We need the long middle piece of a robot's forearm. It spans two aluminium end pieces whose shoulders stand 400 mm apart, and the outside should run flush with them at 86 mm.

Each end piece has a spigot, 81.6 mm across and 25 mm long from its shoulder. The first 4 mm are thicker, 82.38 mm, and are to be a light press fit that also passes the earth. The rest is bonded with a 0.1 mm glue line. A 2 mm dowel lies along each spigot, its axis at radius 40.6, from 4 to 9 mm off the shoulder, both at the same angle. It sets the tube's rotation.

The elbow can bend the tube with 195 N m. Wires run inside, and every gram counts on the joints behind. 5,000 a year.

A constant round section 400 mm long is a stock shape: drawn 6063-T6 tube, 86 × 2.5 mm, which weighs 0.71 kg. Only the ends are worked.

Each end is bored to 81.8 mm for 27 mm, which gives the 0.1 mm glue line and leaves room past the spigot. The first 5 mm are opened to 82.3 mm, so the spigot's thick root presses in by 0.08 mm. These mouths stay bare when the tube is anodised, or no earth would pass. A groove 2 mm wide and 9.8 mm long in each bore takes the dowel without breaking through: 1.35 mm of wall remain.

The mouth is the weakest ring, with 1.85 mm of wall. There 195 N m give 195,000 / 10,070 = 19 MPa, which is low. The wall can't shrink much all the same, because the spigots fix the bore: the 81.8 mm glue seat leaves 2.1 mm of wall, and the other 0.4 mm lets it be bored true. A 1.5 mm tube would have an 83 mm bore, 0.62 mm wider than the spigot's thick root, and would hang loose on it.

The model, in CadQuery:

```python
"""Forearm tube."""

import cadquery as cq

FOREARM = 571.55
UPPER_OFFSET = 176
FORE_OFFSET = 39.3
WRIST_2 = 119.85

KEY = 2
KEY_SUNK = 1.2
MEDIUM_OUT = 68
SMALL_PORT = WRIST_2 - 62
BEND = UPPER_OFFSET - FORE_OFFSET - MEDIUM_OUT  # from the corner of the elbow bend to each of its seams
FORE_TUBE_R = 43
FORE_TUBE_WALL = 2.5
SPIGOT = 25
GLUE_LINE = 0.1
TUBE_SKIM = 0.4
TUBE_SLOT = 9.8
LAND = 4
LAND_HIGH = 0.25
FORE_END_LONG = 28
WRIST_END_LONG = 17
FORE_TUBE = FOREARM - BEND - SMALL_PORT - FORE_END_LONG - WRIST_END_LONG

long = FORE_TUBE
bore = FORE_TUBE_R - FORE_TUBE_WALL
spigot_r = bore + TUBE_SKIM - GLUE_LINE
seat, deep = spigot_r + GLUE_LINE, SPIGOT + 2
mouth_r, mouth_chamfer = seat + LAND_HIGH, 0.4
tube_pin_r = spigot_r - KEY_SUNK + KEY / 2

# half section (radius, z) of one end, from the bore to the outside
end = [
    (bore, deep + 1),
    (seat, deep),
    (seat, LAND + 2),
    (mouth_r, LAND + 1),
    (mouth_r, mouth_chamfer),
    (mouth_r + mouth_chamfer, 0),
    (FORE_TUBE_R, 0),
]
arm_tube_section = end + [(r, long - z) for r, z in reversed(end)]

tube = cq.Workplane("XZ").polyline(arm_tube_section).close().revolve(360, (0, 0), (0, 1))

# a pin slot in each end
for z in (0, long - TUBE_SLOT):
    slot = (
        cq.Workplane("XY", origin=(0, 0, z))
        .center(tube_pin_r + GLUE_LINE / 2, 0)
        .circle(KEY / 2)
        .extrude(TUBE_SLOT)
    )
    tube = tube.cut(slot)

result = tube
```
